Two of these hang a drone's battery plate from a pair of 10 mm carbon tubes and let the pilot shift the battery by hand to balance the craft. With the midpoint between the tubes' axes as datum, the tubes lie 30 mm to each side, and the plate's flat top is 30 mm below. The plate has screw holes 12 mm either side of the middle, for M2.5 screws from beneath into brass sleeves 3.5 mm across and 4 mm long. The tubes are held in two pairs of hangers, one pair between the two brackets and one behind them, and a screw locks each tube. The pack weighs 0.5 kg. Each bracket takes about 40 N downward in a hard landing, and must not creep along the tubes under 2.5 N when the craft points straight down. It should also come off the tubes without tools, and keep its grip in sun, damp and 40 °C. Make 40,000 a year.

Grip without a lock screw means springing clips, so the material has to stay springy when warm and damp. I use black, UV-stable acetal; unfilled nylon would go soft. The mould opens along the tubes, and one slide forms the base and sleeve holes.

Each clip has a 9.7 mm bore, 0.3 mm under the tube, and a mouth of 9 mm with flared lips. Both mouths face the same side, so the battery's weight does not pull straight through them, and the bracket pushes off sideways. The jaws taper from 2 mm at the root to 1.4 mm at the tip to even out the strain. Grip will fall as the acetal relaxes, and needs a test. Against a sideways blow towards the clips' backs only the jaws hold the bracket, so the test must cover the push-off force too.

Two open struts with 1.8 mm walls run from the 3 mm base to the backs of the clips. One rises behind its clip; the other, longer, passes under its clip and up outside it. In a hard landing each clip takes 20 N, which bends the longer strut's walls to about 25 MPa, under half of acetal's strength; 1.4 mm walls would reach about 40 MPa. Their inner corners are rounded because acetal is notch-sensitive. Bosses 7 mm across, twice the sleeve's size, hold the threads. The part is 10 mm wide along the tube.

The bracket comes off without tools: it pushes about 9 mm sideways, then drops. With mouths that face opposite ways, the clips would have to draw together by as much to free a tube, and the hangers keep the rear bracket from sliding off the ends. Both brackets go on the plate with their mouths to the same side. The pilot slides the battery fully forward first; further back, a leg of the craft stands in the front bracket's way.

Each strut meets the middle of its clip's back, so that both jaws spring. Each jaw, some 7 mm long, opens 0.5 mm past the tube, a strain of about 1.5 x 2 x 0.5 / 7² = 3%; with a mouth of 8.2 mm it would be 5.5%, too much for repeated use.

CAD program (FreeCAD, mm):

```python
"""Battery bracket. Two open struts, each with a clip that springs on a rail. Both mouths face the same side. Its flat base is at z = 0."""

import math
import FreeCAD as App
import Part
from FreeCAD import Vector

DRAFT, SLIGHT_DRAFT = 1, 0.6
SLEEVE_D = 3.5
SLEEVE_HOLE_DEPTH = 5
LEAD_IN = 0.3
RAIL_D = 10
RAIL_PITCH = 60
BRACKET_SCREW_PITCH = 24
BRACKET_T, BRACKET_H, BRACKET_HALF, BRACKET_BASE_T, BRACKET_BOSS_H, BRACKET_WALL = 10, 30, 16, 3, 7, 1.8
# The struts' corners, counter-clockwise. Each strut ends in a neck on the middle of its clip's back, so that both jaws spring.
# Both mouths face right, so the left strut passes under its clip
RIGHT_STRUT = ((16, 1), (21, 28), (24, 28), (24, 32), (15, 32), (8.2, BRACKET_BASE_T))
LEFT_STRUT = ((-8.2, BRACKET_BASE_T), (-9.5, 7), (-38.6, 25), (-38.6, 28), (-36, 28), (-36, 32), (-41, 32), (-41, 19.5), (-16, 1))
STRUT_FRAMES = [[RIGHT_STRUT[k] for k in (0, 1, 4, 5)], [LEFT_STRUT[k] for k in (1, 2, 7, 8)]]  # the corners round each window's walls
BRACKET_DIMPLE = (4, 1.4)  # diameter and depth, on both faces of each boss
CLIP_MOUTH, LIP_L, LIP_FLARE = 9, 1.8, 30
JAW_ROOT, JAW_TIP = 2, 1.4  # tapered for even strain; the four clips hold the mount by friction
CLIP_GRIP = 0.3  # the free jaws are so much closer than the rail

X, Y, Z = Vector(1, 0, 0), Vector(0, 1, 0), Vector(0, 0, 1)


def turned(length, angle):
    """A vector of the YZ plane, at an angle from Y."""
    a = math.radians(angle)
    return Vector(0, length * math.cos(a), length * math.sin(a))


# A profile is a counter-clockwise list of arcs, joined by their tangents. Each arc has a centre, a radius (negative
# if hollow) and the outward normals at its start, middle and end.


def rounded(points, radius):
    """The profile of a polygon in the YZ plane with all its corners rounded."""
    arcs = []
    for k, p in enumerate(points):
        n1 = (p - points[k - 1]).cross(X).normalize()
        n2 = (points[(k + 1) % len(points)] - p).cross(X).normalize()
        r = radius if n1.cross(n2).x > 0 else -radius
        centre = p - (n1 + n2) * (r / (1 + n1.dot(n2)))
        arcs.append((centre, r, (n1, (n1 + n2).normalize(), n2)))
    return arcs


def section(arcs, x, inset):
    """The wire of a profile at x, with its walls moved inwards."""
    rows = [[centre + n * (r - inset) + X * x for n in normals] for centre, r, normals in arcs]
    edges = []
    for k, row in enumerate(rows):
        last = rows[k - 1][2]
        if last.distanceToPoint(row[0]) > 1e-5:
            edges.append(Part.LineSegment(last, row[0]).toShape())
        edges.append(Part.Arc(*row).toShape())
    return Part.Wire(edges)


def parted(arcs, angle=SLIGHT_DRAFT):
    """The profile drawn out with draft to both sides of the parting plane. A negative angle widens it."""
    x = BRACKET_T / 2
    inset = x * math.tan(math.radians(angle))
    return Part.makeLoft([section(arcs, -x, inset), section(arcs, 0, 0), section(arcs, x, inset)], True, True)


def sleeve_hole(place, depth=SLEEVE_HOLE_DEPTH):
    """The room of a sleeve above a place on the base, with its lead-in."""
    r = SLEEVE_D / 2
    return Part.makeCylinder(r, depth, place).fuse(Part.makeCone(r + LEAD_IN, r, LEAD_IN, place))


def eye(centre, diameter, length):
    """The room of a straight seat along x, with a lead-in at both ends."""
    r, half = diameter / 2, X * (length / 2)
    return Part.makeCylinder(r, length, centre - half, X).multiFuse([
        Part.makeCone(r + LEAD_IN, r, LEAD_IN, centre - half, X),
        Part.makeCone(r + LEAD_IN, r, LEAD_IN, centre + half, -X),
    ])


def clip_back(centre, radius, neck, fillet):
    """The arcs of a clip's outside, from the underside of its neck round to the top."""
    rise = neck + fillet
    run = math.sqrt((radius + fillet) ** 2 - rise ** 2)
    lower, upper = Vector(0, -run, -rise), Vector(0, -run, rise)
    a, b = Vector(lower).normalize(), Vector(upper).normalize()
    return [
        (centre + lower, -fillet, (-Z, (a - Z).normalize(), a)),
        (centre, radius, (a, Y, b)),
        (centre + upper, -fillet, (b, (b + Z).normalize(), Z)),
    ]


def window(frame):
    """The profile of a strut's window, within its walls and above the bosses."""
    # The centres of corners as round as the wall is thick are the corners of the room inside
    a, b, c, d = [arc[0] for arc in rounded([Vector(0, *p) for p in frame], BRACKET_WALL)]
    a = b + (a - b) * ((b.z - BRACKET_BOSS_H) / (b.z - a.z))
    d = c + (d - c) * ((c.z - BRACKET_BOSS_H) / (c.z - d.z))
    return rounded([a, b, c, d], 0.8)


def bracket_body():
    centres, bore = [Vector(0, side * RAIL_PITCH / 2, BRACKET_H) for side in (1, -1)], (RAIL_D - CLIP_GRIP) / 2
    jaw = math.degrees(math.asin(CLIP_MOUTH / 2 / bore))
    taper = (JAW_ROOT - JAW_TIP) / (1 + math.cos(math.radians(jaw)))  # the clip's outside lies so far off its bore
    # Acetal is notch-sensitive, so the struts run into base and clips with a radius
    corners = ((-BRACKET_HALF, -1), (BRACKET_HALF, -1)) + RIGHT_STRUT + LEFT_STRUT
    outline = rounded([Vector(0, *p) for p in corners], BRACKET_WALL / 2)
    neck = RIGHT_STRUT[3][1] - BRACKET_H
    right, left = [clip_back(centre - Y * taper, bore + JAW_ROOT - taper, neck, BRACKET_WALL / 2) for centre in centres]
    # The clips take the place of the two corners at the end of each neck
    outline = outline[:4] + right + outline[6:12] + left + outline[14:]

    rooms = [parted(window(frame), -SLIGHT_DRAFT) for frame in STRUT_FRAMES]
    lips = []
    for centre in centres:
        mouth = [centre, centre + turned(RAIL_D, -jaw), centre + Y * (2 * RAIL_D), centre + turned(RAIL_D, jaw)]
        rooms.append(parted(rounded(mouth, 1), -SLIGHT_DRAFT))
        for side in (1, -1):
            start = centre + turned(bore + JAW_TIP / 2, side * jaw)
            u, v = turned(1, side * LIP_FLARE), turned(1, side * LIP_FLARE + 90)
            r = (JAW_TIP - 0.1) / 2
            lips.append(parted([(start, r, (v, -u, -v)), (start + u * LIP_L, r, (-v, u, v))]))
    return parted(outline).cut(rooms).multiFuse(lips)


bracket = bracket_body()
bracket = bracket.cut(Part.makeBox(2 * BRACKET_T, 2 * RAIL_PITCH, 5, Vector(-BRACKET_T, -RAIL_PITCH, -5)))
bracket = bracket.cut([eye(Vector(0, side * RAIL_PITCH / 2, BRACKET_H), RAIL_D - CLIP_GRIP, BRACKET_T) for side in (-1, 1)])

# A boss of twice the sleeve's size swells out of each strut's inner face
sleeves = [Vector(0, way * BRACKET_SCREW_PITCH / 2, 0) for way in (-1, 1)]
bosses = []
for place in sleeves:
    bosses.append(Part.makeCylinder(SLEEVE_D, SLEEVE_HOLE_DEPTH + 1, place))
    bosses.append(Part.makeCone(SLEEVE_D, SLEEVE_D / 2, BRACKET_BOSS_H - SLEEVE_HOLE_DEPTH - 1.1, place + Z * (SLEEVE_HOLE_DEPTH + 1)))
bracket = bracket.multiFuse(bosses).removeSplitter()
bracket = bracket.cut([sleeve_hole(place) for place in sleeves])

dimples = []
r, depth = BRACKET_DIMPLE[0] / 2, BRACKET_DIMPLE[1]
for side in (1, -1):
    for way in (-1, 1):
        place = Vector(side * BRACKET_T / 2, way * (BRACKET_SCREW_PITCH + 1) / 2, BRACKET_BOSS_H / 2)
        dimples.append(Part.makeCone(r, r - depth * math.tan(math.radians(DRAFT)), depth, place, X * -side))
bracket = bracket.cut(dimples)

result = bracket.removeSplitter()
Part.show(result)
```
